The rear half of a palm-sized talking toy's case, 3,000 a year, meets these from the seam's centre (X across, Y up, Z rearward, mm): a 66 square front shell, corners R21, cut flat below at Y−32.5, with a 0.9×2 lip; four 2×8 screws at (±21, ±21), into bosses topped at Z−7 under a 1.4 plate; an arch's Ø6.3 legs at X±7.65, with 8×13×3.5 feet below Y31; side pods on the X axis, each with a foam washer pressed on the case at X±33.2 and a plug, Ø10 with lugs 5 wide, 15 across and facing out at X±31.1, locked by a quarter turn; rubber microphone boots, topped at Z2.85, whose Ø1.6 ducts meet the wall at (±30.7, 15.6); a USB-C mouth at (−8.5, −21, 13.35) for a 12.35×6.5 plug; a Ø9 button, flange Ø11, at (10.6, −21); a centred Ø28 speaker facing rearward at Z15, with a foam gasket and a Ø28×0.2 dust cloth between it and the case; and a 20×9×0.2 label at (0, 19). It shares 90 N on the arch, and 70 N and 1 N m on each plug, in dust and at 50 °C.

Half of each side opening lies in this shell, so the arch holes, keyholes and microphone inlets need no slides in the mould. ABS keeps its shape at 50 °C; the wall is 2 mm with 1° of draft.

Two box pockets with 1.2 mm walls take the arch's feet, and their crush ribs remove the play. The leg holes are 6.25 mm, so the screws close them tight. Behind each keyhole, a ramp and a tooth 0.4 mm high hold one turned lug, and blocks end the turn. The ramp's square flank and both sides of the tooth lean 1°, so that they thicken away from the seam. If the flank and the same side of the tooth leaned the other way, an undercut of 0.1 mm would scrape the catch as the shell leaves the core. The two faces that lock are set back, which leaves 0.15 mm of play at the lug's tip. The front shell has the same catch, and its designer is asked for the same 1°.

The screw wells reach down to the plate. Their 1.6 mm floors put the heads at Z−4, which leaves 5 mm of an 8 mm screw in the front boss.

The plug's well is 13 x 7 mm, and a 9.4 x 3.7 mm opening steadies the socket. The grille has 37 holes of 1.5 mm within a 20.1 mm circle, over the speaker's middle.

CAD program (CadQuery, mm):

```python
"""Rear shell."""

import math
import cadquery as cq

SIZE = 66
CORNER_R = 21
BORDER = 5.7  # rounded border round the flat rear
DEPTH = 38
BELT = 4.5  # straight land on each side of the seam
SOLE = 0.5  # taken off the crowned bottom for a flat to stand on
EDGE_R = 3.6  # where the crowned side turns into the flat rear
WALL = 2
DRAFT, RIB_DRAFT = 1, 0.7
RIB = 1  # at its tip
PLAY, RUN = 0.15, 0.25  # a side, round a piece that is located and one that moves
LEAD_IN, ROOT_R = 0.3, 0.4
REVEAL = 0.3  # chamfer on each side of the seam
LIP, LIP_H = 0.95, 2
CRUSH = 0.1  # by which a crush rib is flattened
HALF = DEPTH / 2
MIDDLE = SIZE / 2 - SOLE
STRAIGHT = SIZE / 2 - CORNER_R
INSIDE = SIZE / 2 - WALL
REAR_FLOOR = HALF - WALL
BAR_D = 6.3
ARCH_OPEN = 9
LEG_X = (ARCH_OPEN + BAR_D) / 2
FOOT_W = 8
FOOT_T = 3.5
LEG_HOLE = BAR_D - 0.05  # the case screws draw its halves tight on the leg
POCKET_WALL = 1.2  # round each foot
POCKET_W, POCKET_DEPTH = FOOT_W + 2 * (PLAY + POCKET_WALL), FOOT_T + PLAY + POCKET_WALL
SEAT_D, SEAT_X = 26, SIZE / 2 + 0.2
POD_X = SEAT_X + 0.4  # the cap turns clear of its seat
CATCH_H = 0.4
CATCH_LAND = 1
CATCH_L = 4
GROOVE_W = 1.5
PLUG_D = 10
PLUG_L = 4.7
LUG_R = 7.5
LUG_W = 5
KEYHOLE_LEAD = 0.6
TRACK_D, TRACK_X = 22, SEAT_X - WALL  # the face that the lugs run on
CASE_SCREW = 2
CASE_PITCH = 42
BOSS_TOP = -7
WELL_D, WELL_WALL, WELL_FLOOR = 4.3, 1.2, 1.6
PLATE_T = 1.4
PROP_X = 10.6
SLEEVE_TOP = BOSS_TOP + PLATE_T
CASE_SCREW_Z = SLEEVE_TOP + WELL_FLOOR
CONTROLS_Y = -21  # the line of the port and the button
USB_H = 3.26
USB_L = 15
USB_AT = (-8.5, CONTROLS_Y)
USB_OPENING, USB_WELL, USB_WELL_R = (9.4, 3.7), (13, 7), 2
BOARD_TOP = -1.65
MIC_LEAN = 79
MIC_R = 15.6
INLET_D = 1.5
BOOT_H = 4.5
ROOF_SQUEEZE = 0.6
BUTTON_D = 9
BUTTON_AT = (PROP_X, CONTROLS_Y)
SPEAKER_AT = (0, 0)
CLOTH_D = 28
CLOTH_T = 0.2
GRILLE_HOLE, GRILLE_PITCH, GRILLE_RINGS = 1.5, 3.1, 3
LABEL, LABEL_AT, LABEL_T = (20, 9), (0, 19), 0.2
LABEL_Z = HALF - LABEL_T - PLAY
PATCH_R = 2
CASE_SCREWS = [(x * CASE_PITCH / 2, y * CASE_PITCH / 2) for x in (-1, 1) for y in (-1, 1)]
MIC_PLACES = [
    cq.Location((side * STRAIGHT, STRAIGHT, 0), (0, 0, 1), -side * MIC_LEAN) * cq.Location((0, MIC_R, 0))
    for side in (-1, 1)
]
MIC_TO_WALL = CORNER_R - WALL - MIC_R


def lean(height, angle=RIB_DRAFT):
    return abs(height) * math.tan(math.radians(angle))


def level(z, toward=1):
    """The plane at z, facing up or down."""
    return cq.Plane((0, 0, z), (1, 0, 0), (0, 0, math.copysign(1, toward)))


def at(places, part):
    """A copy of part at each of the places."""
    return cq.Workplane().pushPoints(places).eachpoint(lambda loc: part.val().moved(loc))


def around(part, count, start=0):
    """Copies of part, turned round the Z axis."""
    return cq.Workplane().polarArray(0, start, 360, count).eachpoint(lambda loc: part.val().moved(loc))


def cone(r1, r2, height, base, direction):
    return cq.Workplane(obj=cq.Solid.makeCone(r1, r2, height, cq.Vector(*base), cq.Vector(*direction)))


def peg(d, root, tip):
    """A drafted round on the Z axis, d across at its tip."""
    return cone(d / 2 + lean(tip - root), d / 2, abs(tip - root), (0, 0, root), (0, 0, tip - root))


def rib(length, width, root, tip, angle=RIB_DRAFT):
    """A drafted blade on the Z axis, length by width at its tip."""
    grow = 2 * lean(tip - root, angle)
    return (
        cq.Workplane(level(root, tip - root))
        .rect(length + grow, width + grow)
        .extrude(abs(tip - root), taper=angle)
    )


def rounded(width, height, r, centre, z):
    """A rounded rectangle at z, ready to extrude."""
    return cq.Workplane("XY", origin=(*centre, z)).rect(width - 2 * r, height - 2 * r).offset2D(r)


def envelope(inset=0, reveal=0):
    """The rear half of the body, inset from its outside: a drafted belt, a crown, an edge radius and the flat."""
    normal = cq.Vector(math.cos(math.radians(DRAFT)), math.sin(math.radians(DRAFT)))
    belt_end = cq.Vector(CORNER_R - lean(BELT, DRAFT), BELT)
    edge_centre = cq.Vector(CORNER_R - BORDER, HALF - EDGE_R)
    span = belt_end - edge_centre
    crown_r = (span.dot(span) - EDGE_R**2) / (2 * (span.dot(normal) - EDGE_R))
    crown_centre = belt_end - normal * crown_r
    turn = (edge_centre - crown_centre).normalized()  # from the crown into the edge radius
    belt_top = belt_end - normal * inset
    crown_middle = crown_centre + (normal + turn).normalized() * (crown_r - inset)
    crown_end = edge_centre + turn * (EDGE_R - inset)
    edge_middle = edge_centre + (turn + cq.Vector(0, 1)).normalized() * (EDGE_R - inset)
    flat_start, seam = (edge_centre.x, HALF - inset), CORNER_R - inset / normal.x
    rim = [(seam - reveal, 0), (seam - lean(reveal, DRAFT), reveal)] if reveal else [(seam, 0)]
    section = (
        cq.Workplane("XZ")
        .moveTo(belt_top.x, belt_top.y)
        .threePointArc((crown_middle.x, crown_middle.y), (crown_end.x, crown_end.y))
        .threePointArc((edge_middle.x, edge_middle.y), flat_start)
        .polyline([(0, HALF - inset), (0, 0), *rim], includeCurrent=True)
        .close()
        .val()
    )
    corner = cq.Workplane("XZ").add(section).toPending().revolve(90, (0, 0, 0), (0, 1, 0))
    side = cq.Workplane("XZ").add(section).toPending().extrude(2 * STRAIGHT)
    quarter = corner.union(side).translate((STRAIGHT, STRAIGHT, 0))
    return (
        cq.Workplane()
        .box(2 * STRAIGHT, 2 * STRAIGHT, HALF - inset, centered=(True, True, False))
        .union(around(quarter, 4))
    )


def pod_rounds(d, reach):
    """Half rounds on the pods' line, with drafted end faces at reach."""
    ends = rib(2 * (reach - lean(HALF, DRAFT)), SIZE, 0, HALF, DRAFT)
    return cq.Workplane("YZ").circle(d / 2).extrude(SIZE, both=True).intersect(ends)


def skin():
    """The rear half of the outside, solid, with the pods' seats."""
    return envelope(0, REVEAL).union(pod_rounds(SEAT_D, SEAT_X))


def under_sole():
    """What the sole takes off the shell, with its draft and its reveal."""
    return (
        cq.Workplane("YZ")
        .polyline([
            (-SIZE, -1),
            (REVEAL - MIDDLE, -1),
            (REVEAL - MIDDLE, 0),
            (lean(REVEAL, DRAFT) - MIDDLE, REVEAL),
            (lean(HALF, DRAFT) - MIDDLE, HALF),
            (-SIZE, HALF),
        ])
        .close()
        .extrude(SIZE / 2, both=True)
    )


def catch():
    """A ramp and a tooth on the track of the pod at +X. The lug climbs the ramp in the turn, and drops behind its square flank and over the tooth."""
    back = lean(LUG_R, DRAFT)  # the catch thickens away from the seam, and leaves the play at the lug's tip
    flank, top, slope = -LUG_W / 2 - PLAY - back, TRACK_X - CATCH_H, math.tan(math.radians(DRAFT))
    plan = (
        cq.Workplane()
        .polyline([
            (top, flank),
            (top, flank - CATCH_LAND),
            (TRACK_X + 0.1, flank - CATCH_L),
            (TRACK_X + 0.5, flank - CATCH_L),
            (TRACK_X + 0.5, flank),
        ])
        .close()
        .val()
    )
    rise = cq.Vector(-slope, slope, 1).normalized() * (TRACK_D / 2 + 1)
    ramp = cq.Workplane(obj=cq.Solid.extrudeLinear(plan, [], rise))
    # the tooth, drafted on both sides
    tooth = rib(WALL / 2, CATCH_LAND - 2 * back, TRACK_D / 2 + 1, 0, DRAFT)
    return ramp.union(tooth.translate((top + WALL / 4, GROOVE_W / 2 - PLAY - CATCH_LAND / 2, 0)))


def keyhole():
    """The opening for the pod at +X, with its lead-in."""
    mouth = (SEAT_X - KEYHOLE_LEAD, 0, 0)
    length, width, r = 2 * (LUG_R + RUN), LUG_W + 2 * RUN, PLUG_D / 2 + RUN
    return (
        cq.Workplane("YZ", origin=mouth)
        .rect(length, width)
        .workplane(offset=WALL)
        .rect(length + 2 * WALL, width + 2 * WALL)
        .loft(ruled=True)
        .union(cq.Workplane("YZ", origin=mouth).rect(length, width).extrude(-3 * WALL))
        .union(cq.Workplane("YZ", origin=mouth).circle(r).extrude(-3 * WALL))
        .union(cone(r, r + WALL, WALL, mouth, (1, 0, 0)))
    )


def half_shell():
    """What both shells share: the wall, the keyholes, the catches, and the blocks that end each pod's quarter turn both ways."""
    stop_l, lug_side = 3, LUG_W / 2 + 0.02
    stop_w = LUG_R - lug_side
    stop = rib(stop_l, stop_w, REAR_FLOOR, lug_side).translate(
        (POD_X - PLUG_L + 0.5 + stop_l / 2, lug_side + lean(LUG_R) + stop_w / 2, 0)
    )
    return (
        skin()
        .cut(envelope(WALL))
        .cut(pod_rounds(TRACK_D, TRACK_X))
        .union(envelope(WALL / 4).intersect(around(stop.union(catch()), 2)))
        .cut(around(keyhole(), 2))
    )


def arch_pockets():
    """Two boxes under the rear shell's top wall, from the seam to the floor. Crush ribs grip each foot, and the boxes take a snag or a fall on the arch."""
    side, floor, ridge = FOOT_W / 2 + PLAY, -FOOT_T - PLAY, PLAY + CRUSH
    right = [
        (side, WALL),
        (side, -FOOT_T / 2 + 2 * ridge),
        (side - ridge, -FOOT_T / 2),
        (side, -FOOT_T / 2 - 2 * ridge),
        (side, floor),
        (FOOT_W / 4 + 2 * ridge, floor),
        (FOOT_W / 4, floor + ridge),
        (FOOT_W / 4 - 2 * ridge, floor),
    ]
    room = (
        cq.Workplane()
        .polyline(right[::-1] + [(-x, y) for x, y in right])
        .close()
        .extrude(HALF, taper=DRAFT)
    )
    pocket = (
        rib(POCKET_W, POCKET_DEPTH + WALL, HALF, 0)
        .translate((0, (WALL - POCKET_DEPTH) / 2, 0))
        .cut(room)
    )
    return envelope(WALL / 2).intersect(at([(-LEG_X, INSIDE), (LEG_X, INSIDE)], pocket))


def seam_openings():
    """Holes that close on the arch's legs, and the microphone inlets, half in each shell."""
    along = (0, 1, 0)
    leg = cone(LEG_HOLE / 2 + ROOT_R + 0.2, LEG_HOLE / 2, ROOT_R + 0.2, (0, 0, 0), along).union(
        cq.Workplane(obj=cq.Solid.makeCylinder(LEG_HOLE / 2, 2 * WALL, cq.Vector(0, 0, 0), cq.Vector(*along)))
    )
    inlet = cq.Workplane(
        obj=cq.Solid.makeCylinder(
            INLET_D / 2, 3 * WALL, cq.Vector(0, MIC_TO_WALL - 1.5 * WALL, 0), cq.Vector(*along)
        )
    )
    return at([(-LEG_X, INSIDE - 0.2), (LEG_X, INSIDE - 0.2)], leg).add(at(MIC_PLACES, inlet))


def lip_runs(outer, inner, height, longer=0):
    """The lip's four runs round the corners, which stop short of the sole, the pods, the microphones and the arch."""
    low, high = -SEAT_D / 2 - 1.5 + longer, CASE_PITCH / 2 - longer
    bottom_w = CASE_PITCH - 2 - 2 * longer
    top_w = 2 * LEG_X + POCKET_W + 3 - 2 * longer
    return (
        rounded(2 * outer, 2 * outer, outer - STRAIGHT, (0, 0), 0).extrude(height)
        .cut(rounded(2 * inner, 2 * inner, inner - STRAIGHT, (0, 0), 0).extrude(height))
        .cut(cq.Workplane(origin=(0, (low + high) / 2, 0)).rect(SIZE, high - low).extrude(height))
        .cut(cq.Workplane(origin=(0, -SIZE / 4, 0)).rect(bottom_w, SIZE / 2).extrude(height))
        .cut(cq.Workplane(origin=(0, SIZE / 4, 0)).rect(top_w, SIZE / 2).extrude(height))
    )


def usb_well(wall=0):
    """The room for a plug's body, from the socket's mouth to the rear face; with wall, the boss round it."""
    bottom = BOARD_TOP + USB_L - wall
    return rounded(
        USB_WELL[0] + 2 * wall, USB_WELL[1] + 2 * wall, USB_WELL_R + wall, USB_AT, bottom
    ).extrude(HALF - wall - bottom, taper=-DRAFT)


def usb_edges(length, width, z):
    """Selects the edges at z within length by width round the port."""
    x, y = USB_AT
    return cq.selectors.BoxSelector(
        (x - length / 2, y - width / 2, z - 0.1), (x + length / 2, y + width / 2, z + 0.1)
    )


corner_rib = rib(5, RIB, HALF, LIP_H + 1).translate((math.hypot(*CASE_SCREWS[0]) + WELL_D / 2 + 3, 0, 0))
# hold the boots on the microphones
boot_rib = rib(RIB, 6.4, HALF, BOARD_TOP + BOOT_H - ROOF_SQUEEZE).translate((0, 1.2, 0))
ribs = envelope(WALL / 2).intersect(around(corner_rib, 4, 45).add(at(MIC_PLACES, boot_rib)))

shell = half_shell().union(usb_well(WELL_WALL))
shell = shell.edges(usb_edges(17, 11, REAR_FLOOR)).fillet(ROOT_R)
shell = shell.union(ribs).union(arch_pockets())

shell = (
    shell
    .union(at(CASE_SCREWS, peg(WELL_D + 2 * WELL_WALL, REAR_FLOOR + 0.5, SLEEVE_TOP)))
    .cut(at(CASE_SCREWS, peg(WELL_D, HALF, CASE_SCREW_Z)))
    .cut(cq.Workplane().pushPoints(CASE_SCREWS).circle(CASE_SCREW / 2 + PLAY).extrude(HALF, both=True))
)

shell = shell.cut(usb_well())
# steadies the socket's mouth
shell = shell.cut(rounded(*USB_OPENING, USB_H / 2, USB_AT, BOARD_TOP + USB_L).extrude(-WALL))
shell = shell.edges(usb_edges(10, 4, BOARD_TOP + USB_L - WELL_WALL)).chamfer(2 * LEAD_IN)

# the cloth lies flush in this recess, under the gasket
speaker = (*SPEAKER_AT, REAR_FLOOR)
shell = shell.cut(cq.Workplane(origin=speaker).circle(CLOTH_D / 2 + 2 * PLAY).extrude(CLOTH_T))
shell = shell.cut(cq.Workplane(origin=speaker).circle(GRILLE_HOLE / 2).extrude(WALL))
for ring in range(1, GRILLE_RINGS + 1):
    shell = shell.cut(
        cq.Workplane(origin=speaker)
        .polarArray(ring * GRILLE_PITCH, 0, 360, 6 * ring)
        .circle(GRILLE_HOLE / 2)
        .extrude(WALL)
    )

button, button_r = (*BUTTON_AT, REAR_FLOOR), BUTTON_D / 2 + RUN
shell = shell.cut(cq.Workplane(origin=button).circle(button_r).extrude(WALL))
shell = shell.cut(cone(button_r + LEAD_IN, button_r - LEAD_IN, 2 * LEAD_IN, button, (0, 0, 1)))

shell = shell.cut(rounded(LABEL[0] + 0.6, LABEL[1] + 0.6, PATCH_R + 0.3, LABEL_AT, LABEL_Z).extrude(WALL))
shell = shell.cut(lip_runs(INSIDE + LIP + PLAY, INSIDE - 0.5, LIP_H + 2 * PLAY, 0.3))
shell = shell.cut(seam_openings()).cut(under_sole())

result = shell
```
